A robot's elbow turns on a crossed roller bearing whose inner ring (bore 90, face out to 101 across) must be held on its flange against 50 N m of tilt, while a flat harness, 13 wide and 24 high, is led round the axis on a radius of 44.5 just above it. From the ring's face as zero, the flange lies 0.4 lower with twelve M4 threads at radius 40.5, every 25° from 56°, a 40 mm neck through the middle, and a 21 x 28 window centred 31 out at 0°, from which the lines rise and bend away toward 90°; the outer ring and a housing of 108 bore stand still, and a loose carrier ring rides at height 32. We need 1,500 a year, for greased, enclosed running.

Clamping the ring and carrying the harness are done by one piece, since both turn with the flange and lie at the same place. It is turned from thick 6061 tube, and the inner wall and the openings are milled.

The floor is 8 thick and bears on the ring only out to 99 across. Beyond that it is relieved by 0.5, to clear the seal and the fixed outer ring. The screws leave 85° free at the window, so their common centre lies 0.19 of their radius off the axis, and the two beside the gap take the most. With the distances from that centre in radii, and their squares summed over all twelve, tilt adds at most 50 / 0.0405 × √((0.93 / 4.53)² + (0.676 / 7.02)²) = 280 N to a screw, well under the 2.6 kN that an M4 gives at 2.1 N m. The heads are sunk 4.4, so no line rubs on them.

The outer rim is 106 across and 1.8 thick. With a 4 mm inner wall it forms a channel 14.7 wide and 24 deep, and its top is the carrier's track at 32. The inner wall is left out where the lines come in, and the opening there, 26 x 41, is longer on the side toward which they bend.

The model, in OpenSCAD:

```openscad
// Elbow clamp.

$fn = 180;

LEAD_IN = 0.5;
CLEAR = 4.5;  // M4, ISO 273
CLAMP_T = 8;
CLAMP_ANGLES = [56:25:331];
CLAMP_OPENING = [26, 41];
TRAY_H = 24;
TRAY_WALL = 1.8;
// the tray's inner wall, which is open where the harness comes in, and stands back from the screws
GUIDE_W = 4;
GUIDE_FROM = 100;
GUIDE_TO = 320;
GUIDE_BACK = 1;
WINDOW_L = 21;
WINDOW_W = 28;
WINDOW_R = 5.5;
HARNESS_W = 13;
HARNESS_PLAY = 0.5;

bearing_id = 90;
bearing_od = 115;
window_r = 31;
loop_r = 44.5;
root_d = 40;

throat_r = bearing_od / 2 - 3.5;
hub_r = loop_r - HARNESS_W / 2 - HARNESS_PLAY;
guide_r = hub_r - GUIDE_BACK;

screw_seat = [7.5, 4.4];  // counterbore's diameter and depth
rim_chamfer = 0.3;
eps = 0.01;


function polar(r, angle) = [r * cos(angle), r * sin(angle)];

// Points along an arc, without its last one, so that arcs can be chained.
function arc(r, from, to, n, at = [0, 0]) =
    [for (i = [0:n - 1]) at + polar(r, from + (to - from) * i / n)];


// Presses the bearing's inner ring and shields its seal; its rim makes a tray, which takes the harness round.
module clamp_profile() {
    bore = root_d / 2 + 0.05;
    land = bearing_id / 2 + 4.5;
    outer = throat_r - 1;
    top = CLAMP_T + TRAY_H;
    wall = outer - TRAY_WALL;
    polygon([
        [bore, LEAD_IN], [bore + LEAD_IN, 0],
        [land, 0], [land, 0.5],
        [outer - rim_chamfer, 0.5], [outer, 0.5 + rim_chamfer],
        [outer, top - rim_chamfer], [outer - rim_chamfer, top],
        [wall, top], [wall, CLAMP_T],
        [bore + LEAD_IN, CLAMP_T], [bore, CLAMP_T - LEAD_IN]
    ]);
}

module clamp_guide() {
    middle = guide_r - GUIDE_W / 2;
    polygon(concat(
        arc(guide_r, GUIDE_FROM, GUIDE_TO, 110),
        arc(GUIDE_W / 2, GUIDE_TO, GUIDE_TO + 180, 24, polar(middle, GUIDE_TO)),
        arc(guide_r - GUIDE_W, GUIDE_TO, GUIDE_FROM, 110),
        arc(GUIDE_W / 2, GUIDE_FROM + 180, GUIDE_FROM + 360, 24, polar(middle, GUIDE_FROM))
    ));
}

module clamp_holes() {
    for (angle = CLAMP_ANGLES)
        translate(polar(bearing_id / 2 - 4.5, angle)) {
            translate([0, 0, -eps])
                cylinder(d = CLEAR, h = CLAMP_T + 2 * eps);
            translate([0, 0, CLAMP_T - screw_seat[1]])
                cylinder(d = screw_seat[0], h = screw_seat[1] + eps);
        }
}

// The opening over the flange's window, longer on the side where the harness bends away.
module clamp_opening() {
    translate([window_r + (WINDOW_L - CLAMP_OPENING[0]) / 2, (CLAMP_OPENING[1] - WINDOW_W) / 2])
        offset(r = WINDOW_R)
            square([CLAMP_OPENING[0] - 2 * WINDOW_R, CLAMP_OPENING[1] - 2 * WINDOW_R], center = true);
}


difference() {
    union() {
        rotate_extrude()
            clamp_profile();
        translate([0, 0, CLAMP_T - 1])
            linear_extrude(TRAY_H + 1)
                clamp_guide();
    }
    translate([0, 0, -eps])
        linear_extrude(CLAMP_T + 2 * eps)
            clamp_opening();
    clamp_holes();
}
```
